A small clockwork needs one piece that holds all its axes true to each other behind a front plate. Depths run back from the plate's front face, heights from the table, widths from the middle, with the key on the plus side. The plate is 0.8 mm thick, and two M2 screws pass at ±11, height 35.5. On the middle line at that height, a bush with a 2.9 mm spigot carries the pendulum's rear pivot, about 32 to 34 mm deep. Two arbors run across at depth 16.8. The lower, at height 50.7, is 2.95 mm thick at the key's end and 1.25 at the other; the upper, at 68.2, is 4.9 and 2.4. Between their bearings sit wheels 14.6 mm wide in all and up to 15.3 mm in radius. A click spring is held by 1.5 mm rivets at +4, heights 63.9 and 68.4. The case is 26.5 mm wide inside, and an anvil's face lies 35 mm deep. Two ribs in the case, 1.2 mm thick at height 74, reach forward to depth 1.6 from ±10.3 outward, to hold the piece's top against the plate. Yearly need: 50,000.

Four bearing holes and a bush have to stay in line, so one bent piece beats two plates on pillars. It is a U of 0.8 mm DC01 steel, zinc plated, pierced and bent in a progressive die. The arbors' holes are cut after bending in one jig, so bend errors don't tilt the axes.

The limbs stand 15 mm apart inside, 0.4 mm more than the wheels. The web's inner face is 32.9 mm deep, 0.8 mm behind the largest wheel. The edges turn outward to 26 mm overall and lie flat on the plate, where the M2 screws clamp them through 2.2 mm holes. The screws sit only 5 mm above the frame's bottom, so the case's ribs back the edges near the top.

Arbor holes are 3 and 5 mm on the key's side, 1.3 and 2.5 mm on the other. Both arbors can therefore enter from the key's side, small end first. The frame runs from height 30.5 to 75 mm, which leaves 4.3 mm of metal above the largest hole. All bends share one inner radius of 0.5 mm.

CAD program (CadQuery, mm):

```python
"""Frame. A U with turned-out edges.

x runs forward from the plate's front face, so depths are negative; y runs toward the key, and z up from the table.
"""

from math import cos, pi
import cadquery as cq

PLAY = 0.1
PLATE_T = 0.8
PIVOT_Z = 35.5
BOLT_Y = 11
BOLT_HOLE_D = 2.2
FRAME_T, FRAME_R = 0.8, 0.5
FRAME_W, FRAME_D, FRAME_BOTTOM, FRAME_TOP = 26, 33.7, 30.5, 75
LIMB_Y, WEB_X = 7.5, FRAME_T - FRAME_D  # inner faces
BUSH_D = 3
MODULE, GEAR_TEETH, PINION_TEETH = 0.5, 60, 10
WHEEL_R = 13
STUD_HOLE_D = 3
STUD_TIP_D = 1.3
TRAIN_X, TOOTH_REACH = -16.8, 2.2  # the teeth come this near to the shaft's axis
WHEEL_Z = PIVOT_Z + TOOTH_REACH + WHEEL_R
BARREL_Z = WHEEL_Z + MODULE * (GEAR_TEETH + PINION_TEETH) / 2
TAIL_HOLE_D, COLLAR_HOLE_D = 2.5, 5
RATCHET_R = 9
RATCHET_TEETH = 16
RATCHET_Y = 4
RATCHET_ROOT = RATCHET_R * cos(2 * pi / RATCHET_TEETH)
CLICK_Z = BARREL_Z - RATCHET_ROOT
RIVET_D, RIVET_RISES = 1.5, (4, 8.5)

edge, limb = -PLATE_T - FRAME_T, LIMB_Y + FRAME_T
half = [
    (WEB_X, LIMB_Y),
    (-PLATE_T, LIMB_Y),
    (-PLATE_T, FRAME_W / 2),
    (edge, FRAME_W / 2),
    (edge, limb),
    (-FRAME_D, limb),
]
frame = (
    cq.Workplane("XY", origin=(0, 0, FRAME_BOTTOM))
    .polyline(half + [(x, -y) for x, y in reversed(half)])
    .close()
    .extrude(FRAME_TOP - FRAME_BOTTOM)
    # insides of the bends, then their outsides
    .edges("|Z exc (<X or >X or <Y or >Y)")
    .fillet(FRAME_R)
    .edges("(|Z and (<X or >X)) exc (<Y or >Y)")
    .fillet(FRAME_R + FRAME_T)
)

frame = frame.cut(
    cq.Workplane("YZ")
    .pushPoints([(0, PIVOT_Z)])
    .circle(BUSH_D / 2)
    .pushPoints([(-BOLT_Y, PIVOT_Z), (BOLT_Y, PIVOT_Z)])
    .circle(BOLT_HOLE_D / 2)
    .pushPoints([(RATCHET_Y, CLICK_Z + rise) for rise in RIVET_RISES])
    .circle((RIVET_D + PLAY) / 2)
    .extrude(-FRAME_D)
)

for way, lower_d, upper_d in ((1, STUD_TIP_D, TAIL_HOLE_D), (-1, STUD_HOLE_D, COLLAR_HOLE_D)):  # holes for both arbors
    frame = frame.cut(
        cq.Workplane("XZ")
        .pushPoints([(TRAIN_X, WHEEL_Z)])
        .circle(lower_d / 2)
        .pushPoints([(TRAIN_X, BARREL_Z)])
        .circle(upper_d / 2)
        .extrude(way * FRAME_W)
    )

result = frame
```
